Design the upright wall between wheel beam and deck of a rail-travelling machine. One shape must serve both sides; 300 a year.

Heights are from the floor, lengths from the chassis's middle, forward positive.
- Beam top at 230, deck underside at 523, cross-plates at ±905.
- A 40 mm cross shaft at -690, height 416.7, in oval flange bearings with two M12 bolts 144 apart, level. Shaft and bearings must shift 7 up and down to tension chains.
- An M16 socket screw inside, at -845, height 356.7, must be reached with a key.
- Junction box: M6 screws at +50, heights 266 and 490. Earth screw M8 at +160, height 437.
- Cable bushings for 50 mm holes at ±840, height 470.
- Belt reels, 212 across, at ±375, height 410, must be reached by hand.
- The cross shaft's gearmotor, 520 long and 180 high, must go in sideways through one wall, behind the chassis's middle, once the frame is welded.

Worst load: 28 kN downward on one side, centred on the chassis's middle.

This wall carries weight, holds an adjustable shaft and still has to let hands in. It is a flat S235 plate, 1,810 × 293 × 12, laser cut, then drilled and tapped for the M6 and M8 screws, which get 12 mm of thread.

Two windows of 550 × 230 open on the reels, with 30 mm corner radii. The rear one also lets the gearmotor in, with 30 mm to spare in length and 50 mm in height. Between them stands a post 210 wide, which also takes the junction box and earth screws. If it carried the whole 28 kN alone it would see 28,000 / (202 × 12) = 12 MPa beside the earth screw's hole. Its middle stands 85 mm forward of the load, which adds 28,000 × 85 / (12 × 210² / 6) = 27 MPa of bending. Together that is 39 MPa, a sixth of the 235 MPa at which S235 yields.

The shaft passes through an upright slot 50 wide and 64 high, the bearing bolts through slots of 13.5 × 27.5. All three give the 7 mm each way. A 24 mm hole at -845 lets the key in to the M16 screw. Every hole goes right through, so the same plate serves on either side.

The part in build123d (millimetres):

```python
"""Chassis side."""

from math import radians, sin, tan
from build123d import *

PLATE = 12
CLEAR = {3: 3.4, 5: 5.5, 6: 6.6, 8: 9, 10: 11, 12: 13.5, 16: 17.5, 20: 22, 22: 22.5}  # ISO 273
UCFL = {30: (148, 80, 117, 12, 13, 31, 40), 40: (175, 100, 144, 12, 14, 36, 51), 50: (216, 133, 184, 16, 20, 44, 59)}
CHAIN_16B = (25.4, 15, 133, 16, 16, 21, 36, 80, 32, 40)
SHAFT_D = 40
SHAFT_HOLE = 50
SLEEPER_T = 10
RAIL_BAR = 20
RAIL_TOP = SLEEPER_T + 2 * RAIL_BAR
WHEEL_D = 200
WHEEL_Y = 690
AXLE_Z = RAIL_TOP + WHEEL_D / 2
CROSS_Z = AXLE_Z + 10.5 * CHAIN_16B[0]
CHAIN_TAKE_UP = 7
BEAM_H = 160
FRAME_Y = 905
DECK_Z = 548
DECK_T = 25
DECK_UNDER = DECK_Z - DECK_T
TORQUE_EYE = (-155, -60)
BOX_EAR = 112
CHASSIS_BOX = (50, 378)
PORTS = [22 * k - 125 for k in range(8)] + [65, 115]  # along a junction box: eight small sockets, then two for power
CROSSING_Y = 840
CROSSING_Z = 470
EARTH_OUT = 110  # from the middle of a junction box to its earth screw
X, Y, Z = Vector(1, 0, 0), Vector(0, 1, 0), Vector(0, 0, 1)
CUT, BOTH = Mode.SUBTRACT, (-1, 1)


def symmetric(half):
    """A whole outline from its half at positive u."""
    return [*half, *[(-u, *rest) for u, *rest in reversed(half)]]


def oblong(u0, u1, v0, v1, r=0):
    return [(u0, v0, r), (u1, v0, r), (u1, v1, r), (u0, v1, r)]


def corner_arc(before, corner, after, r):
    """Start, middle and end of the arc that rounds a corner."""
    a, b = (before - corner).normalized(), (after - corner).normalized()
    half = radians(a.get_angle(b)) / 2
    return corner + a * (r / tan(half)), corner + (a + b).normalized() * (r / sin(half) - r), corner + b * (r / tan(half))


def outline(corners):
    """A sketch through corners (u, v) or (u, v, radius)."""
    points = [Vector(*c[:2]) for c in corners]
    runs = [corner_arc(points[k - 1], points[k], points[(k + 1) % len(points)], c[2]) if any(c[2:]) else (points[k],) for k, c in enumerate(corners)]
    edges = []
    for run, following in zip(runs, runs[1:] + runs[:1]):
        if len(run) == 3:
            edges.append(Edge.make_three_point_arc(*run))
        edges.append(Edge.make_line(run[-1], following[0]))
    return Face(Wire(edges))


def across(axis, at):
    """The sketch plane square to an axis, and that axis: "x" has (y, z), "y" has (x, z) and "z" has (x, y)."""
    return {"x": (Plane.YZ.offset(at), X), "y": (Plane.XZ.offset(-at), Y), "z": (Plane.XY.offset(at), Z)}[axis]


def prism(axis, corners, start, end, mode=Mode.ADD):
    plane, way = across(axis, start)
    extrude(plane * outline(corners), amount=end - start, dir=way, mode=mode)


def boss(axis, d, start, end, spots=((0, 0),), mode=Mode.ADD):
    plane, way = across(axis, start)
    extrude([plane * Pos(*spot) * Face(Wire.make_circle(d / 2)) for spot in spots], amount=end - start, dir=way, mode=mode)


def holes(axis, d, start, end, spots=((0, 0),)):
    boss(axis, d, start, end, spots, CUT)


def slot_face(length, width):
    with BuildSketch() as slot:
        SlotOverall(length, width, rotation=90)
    return slot.face()


def upright_slots(d, play, t, spots):
    """Slots through a plate that is square to x, which give so much play up and down."""
    extrude([Plane.YZ * Pos(*spot) * slot_face(d + 2 * play, d) for spot in spots], amount=t, dir=X, mode=CUT)


def bearing_bolts(bore, u, v):
    return [(u + s * UCFL[bore][2] / 2, v) for s in BOTH]


with BuildPart() as p:
    prism("x", oblong(-FRAME_Y, FRAME_Y, AXLE_Z + BEAM_H / 2, DECK_UNDER), 0, PLATE)
    for y0, y1 in ((-570, -20), (190, 740)):
        prism("x", oblong(y0, y1, 280, 510, 30), 0, PLATE, CUT)
    holes("x", SHAFT_HOLE, 0, PLATE, symmetric([(CROSSING_Y, CROSSING_Z)]))
    holes("x", 24, 0, PLATE, [(TORQUE_EYE[0] - WHEEL_Y, CROSS_Z + TORQUE_EYE[1])])  # a key reaches the M16 screw inside
    upright_slots(SHAFT_HOLE, CHAIN_TAKE_UP, PLATE, [(-WHEEL_Y, CROSS_Z)])
    upright_slots(CLEAR[12], CHAIN_TAKE_UP, PLATE, bearing_bolts(SHAFT_D, -WHEEL_Y, CROSS_Z))
    holes("x", 6, 0, PLATE, [(CHASSIS_BOX[0], CHASSIS_BOX[1] + s * BOX_EAR) for s in BOTH])
    holes("x", 8, 0, PLATE, [(CHASSIS_BOX[0] + EARTH_OUT, CHASSIS_BOX[1] - PORTS[3])])

result = p.part
```
